A model aircraft's landing leg swings on a steel dowel, and each end of the dowel needs a bearing in the side frame. We use 2,000 of these bearings a year.

Distances are from the frame's inner face:
- the frame has a blind seat, 8 mm H7, 2.2 mm deep
- the dowel is 4.97 mm, hardened and ground, with 0.3 mm chamfers, and ends 0.1 mm short of the seat's floor
- the leg's arm turns beside the frame; it has a recess 8.4 mm across whose floor lies 1.25 mm out from the inner face
- the bearing must also stop the arm from sliding sideways, with as little play as is practical
- a hard landing puts 940 N across the bearing and 72 N along the dowel
- the leg turns 100 degrees in a few seconds, greased, in dust and damp

Slow turning under a high load suits a plain bearing, so this is a phosphor bronze ring turned from bar. Outside and bore are cut in one chucking, which keeps them concentric.

The outside is 8.03 mm, a press fit in the 8 mm seat. Pressing squeezes the bore, so it is done over a sizing mandrel that holds 5 mm; the dowel then has 0.03 mm of play.

The length does a second job. At 3.4 mm the ring fills the 2.2 mm seat and stands 1.2 mm out, into the arm's recess. Its end face is then 0.05 mm from the recess floor and takes the side load, with no separate washer.

The ring's 0.15 mm chamfer at the inner end and the dowel's own chamfer leave 2.85 mm of contact, so a landing gives 940 / (5 × 2.85) = 66 MPa, which greased bronze stands at this speed.

The part in build123d (millimetres):

```python
"""Pivot bush. z runs from its end in the arm's recess; the frame's inner face is at z = 1.2, the seat's floor at z = 3.4."""

from build123d import *

DOWEL_HOLE = 5  # H7
BUSH_SEAT_D = 8
BUSH_D, BUSH_LENGTH = BUSH_SEAT_D + 0.03, 3.4  # s6, pressed to the seat's floor on a sizing mandrel; 940 N across it in a hard landing asks 66 MPa of the bronze
BUSH_EDGE = 0.15
ON_BASE = (Align.CENTER, Align.CENTER, Align.MIN)

with BuildPart() as bush:
    Cylinder(BUSH_D / 2, BUSH_LENGTH, align=ON_BASE)
    Hole(DOWEL_HOLE / 2)
    chamfer(bush.edges().filter_by(GeomType.CIRCLE), BUSH_EDGE)

result = bush.part
```
